This pinion drives a servo's output gear and sees the highest tooth force in the train: 280 N at stall. It turns on a fixed, hardened 2 mm pin (2.002–2.008 mm) and is itself driven by a wheel pressed onto one end. Measure z from that end.

- Output gear: 42 teeth, module 0.4, 20°, shift −0.35, thinned 0.008 mm; centres 11.0 mm; face z 2.6 to 6.9. The ratio is 42:13.
- Driving wheel: hardened, z 0.2 to 2.2. Its hole has 13 keyways 0.8 mm wide, 5.475 mm across, with keys between them reaching in to 4.7 mm. It must stop against something at z 2.2.
- Axial room: fixed bush at z −0.1, another gear at z 7.05.

Torque from the wheel is 0.78 N·m. It runs in grease, and play here shows at the horn. The shop can't grind bores under 3 mm. 30,000 a year.

At 280 N on a 4.3 mm face the teeth bend at 280 / (4.3 × 0.4 × ⅓) = 488 MPa. That calls for case-hardened steel, turned and hobbed from bar.

The ratio gives 13 teeth. A shift of +0.35 thickens their roots and matches the output gear's −0.35 at 11.0 mm centres. The tip is 6.28 mm and the root 4.48, which leaves 1.23 mm of steel round the bore.

For the first 2.2 mm the teeth are ground down to a 5.5 mm seat, 0.025 mm tight in the wheel. Where the full teeth begin, they form the shoulder that stops the wheel. The remaining 4.8 mm of teeth cover the output gear's whole face.

The bore is 2.02 mm, close on the pin because play reaches the horn. It is too small to grind here, so it is lapped after the wheel is on. Total length is 7.0 mm, with 0.15 mm chamfers at both bore ends.

The model, in CadQuery:

```python
"""Third pinion."""

import math
import cadquery as cq

EDGE_BREAK, LEAD_IN = 0.15, 0.3
STAGES = [(0.3, 10, 53, 1.0), (0.3, 12, 48, 1.5), (0.3, 12, 48, 2.0), (0.4, 13, 42, 4.3)]
SHIFT, PRESSURE_ANGLE = 0.35, 20  # pinions +, wheels
THINNING = [0.025, 0.015, 0.01, 0.008]  # backlash of each gear, by stage: least where the output feels it most
FACES = [stage[3] for stage in STAGES]
GEAR_GAP, END_PLAY = 0.3, 0.05
FIRST_WHEEL_Z = GEAR_GAP
SECOND_WHEEL_Z = FIRST_WHEEL_Z + FACES[0] + GEAR_GAP
THIRD_PINION_Z = SECOND_WHEEL_Z + FACES[1] + GEAR_GAP
OUTPUT_WHEEL_Z = THIRD_PINION_Z + 2 * END_PLAY
LUG_Z = OUTPUT_WHEEL_Z + FACES[3] + GEAR_GAP
THIRD_WHEEL_Z = LUG_Z + 2 * END_PLAY
CEILING_Z = THIRD_WHEEL_Z + FACES[2] + GEAR_GAP
PINION_TOP_Z = CEILING_Z - 2 * END_PLAY
HAT_TOP_Z = THIRD_WHEEL_Z - GEAR_GAP
HAT_CROWN = 2.8
TOWER_H = HAT_TOP_Z - HAT_CROWN - 2 * END_PLAY
SECOND_PINION_Z = TOWER_H + END_PLAY
SEAT_D = {1: 3.9, 2: 3.9, 3: 5.5}  # by stage
PINION_L = {1: THIRD_PINION_Z - 2 * END_PLAY, 2: PINION_TOP_Z - SECOND_PINION_Z, 3: PINION_TOP_Z - THIRD_PINION_Z}
SEAT_L = {1: FIRST_WHEEL_Z + FACES[0] - END_PLAY, 2: HAT_TOP_Z - SECOND_PINION_Z, 3: PINION_TOP_Z - THIRD_WHEEL_Z}
PIN_BORE = 2.02  # sized last: with the wheel pressed on, a lap eases the bore until the pin runs free


def polar(radius, angle):
    return radius * math.cos(angle), radius * math.sin(angle)


def revolved(*points):
    """A closed (radius, z) outline, revolved about z."""
    return cq.Workplane("XZ").polyline(points).close().revolve(360, (0, 0, 0), (0, 1, 0))


def pinion_of(stage):
    return STAGES[stage][0], STAGES[stage][1], SHIFT, THINNING[stage]


def tip_d(module, teeth, shift, *_):
    return module * (teeth + 2 + 2 * shift)


def half_tooth(module, teeth, shift, thinning, radius):
    """Half the angle that an involute tooth fills at this radius."""
    pressure = math.radians(PRESSURE_ANGLE)
    there = math.acos(min(1, module * teeth / 2 * math.cos(pressure) / radius))
    thickness = module * (math.pi / 2 + 2 * shift * math.tan(pressure)) - thinning
    return thickness / (module * teeth) + math.tan(pressure) - pressure - math.tan(there) + there


def gear_outline(module, teeth, shift, thinning):
    """Involute teeth, the first on +x."""
    tip, root = tip_d(module, teeth, shift) / 2, module * (teeth / 2 - 1.25 + shift)
    start = max(root, module * teeth / 2 * math.cos(math.radians(PRESSURE_ANGLE)))
    flank = [(r, half_tooth(module, teeth, shift, thinning, r)) for r in (start + (tip - start) * k / 4 for k in range(5))]
    pitch, foot = 2 * math.pi / teeth, flank[0][1]
    outline = cq.Workplane("XY").moveTo(*polar(root, -foot))
    for k in range(teeth):
        middle = k * pitch
        rising = [polar(r, middle - a) for r, a in flank]
        falling = [polar(r, middle + a) for r, a in reversed(flank)]
        if start > root:
            outline = outline.lineTo(*rising[0])
        outline = (
            outline.spline(rising[1:], includeCurrent=True)
            .threePointArc(polar(tip, middle), falling[0])
            .spline(falling[1:], includeCurrent=True)
        )
        if start > root:
            outline = outline.lineTo(*polar(root, middle + foot))
        outline = outline.threePointArc(polar(root, middle + pitch / 2), polar(root, middle + pitch - foot))
    return outline.close()


def seated_pinion(stage):
    """A pinion of a compound gear, its seat on z = 0."""
    seat, tip, bore, length = SEAT_D[stage] / 2, tip_d(*pinion_of(stage)) / 2, PIN_BORE / 2, PINION_L[stage]
    return (
        gear_outline(*pinion_of(stage))
        .extrude(length)
        .cut(revolved((seat - EDGE_BREAK, 0), (seat, LEAD_IN), (seat, SEAT_L[stage]), (tip + 1, SEAT_L[stage]), (tip + 1, 0)))
        .cut(revolved((0, 0), (bore + EDGE_BREAK, 0), (bore, EDGE_BREAK), (bore, length - EDGE_BREAK), (bore + EDGE_BREAK, length), (0, length)))
    )


result = seated_pinion(3)
```
